- Closes and cushions the end of a drone's landing skid, and is what the aircraft stands on.
- The skid is a level carbon tube, 10 mm outside and 8 mm inside, cut square.
- Other fittings on the skid reach 7 mm below its axis and shouldn't touch a flat floor.
- A hard landing can put the whole 55 N on one end.
- It's pushed on by hand, without glue, and has to stay on when the skid drags through grass.
- Sun, damp, grit; 1,200 a year.

EPDM stands sun and weather, and a rubber cap can hold by its own stretch. The bore is 9.5 mm on a 10 mm tube and grips it over 18 mm of length. A chamfer at the mouth helps it on. The closed end is 3 mm thick and covers the tube's cut edge.

The outside has three ribs. The middle one is the largest, 18 mm across and 8 mm wide, so it carries the aircraft and holds the skid's axis 9 mm off the floor. That leaves 2 mm under the other fittings. The outer two are 16.5 mm across and touch only when the middle one is squashed or the ground is uneven. Between them the rubber is necked to 13 mm, which saves weight. All the ribs have rounded edges.

The part in CadQuery (millimetres):

```python
"""Bumper. A three-ribbed cap; the skid's end lies on z = 0 and the skid runs to -z."""

import cadquery as cq

SKID_D = 10
BUMPER_D, BUMPER_L, BUMPER_MID = 18, 22, 8
BUMPER_RIB_D, BUMPER_END_D, BUMPER_RIB_L, BUMPER_NECK = 16.5, 15, 4, 13
BUMPER_FLOOR, BUMPER_GRIP, BUMPER_EDGE = 3, 0.5, 0.8


def rounded(corners):
    """A polygon through (x, y, corner radius)."""
    points = [(x, y) for x, y, _ in corners]
    sketch = cq.Sketch().polygon(points + points[:1])
    for x, y, r in corners:
        if r:
            sketch.reset().vertices(cq.selectors.NearestToPointSelector((x, y, 0))).fillet(r)
    return sketch.reset()


bore, top, low = (SKID_D - BUMPER_GRIP) / 2, BUMPER_FLOOR, BUMPER_FLOOR - BUMPER_L
mid, neck, rib, end, e = (top + low) / 2, BUMPER_NECK / 2, BUMPER_RIB_D / 2, BUMPER_END_D / 2, BUMPER_EDGE
section = rounded([(0, 0, 0), (bore, 0, 0), (bore, low + e, 0), (bore + e, low, 0), (end, low, e), (rib, low + BUMPER_RIB_L, e),
                   (neck, low + BUMPER_RIB_L, 0), (neck, mid - BUMPER_MID / 2, 0), (BUMPER_D / 2, mid - BUMPER_MID / 2, 2 * e),
                   (BUMPER_D / 2, mid + BUMPER_MID / 2, 2 * e), (neck, mid + BUMPER_MID / 2, 0), (neck, top - BUMPER_RIB_L, 0),
                   (rib, top - BUMPER_RIB_L, e), (end, top, 2 * e), (0, top, 0)])
bumper = cq.Workplane("XZ").placeSketch(section).revolve(360, (0, 0, 0), (0, 1, 0))

result = bumper
```
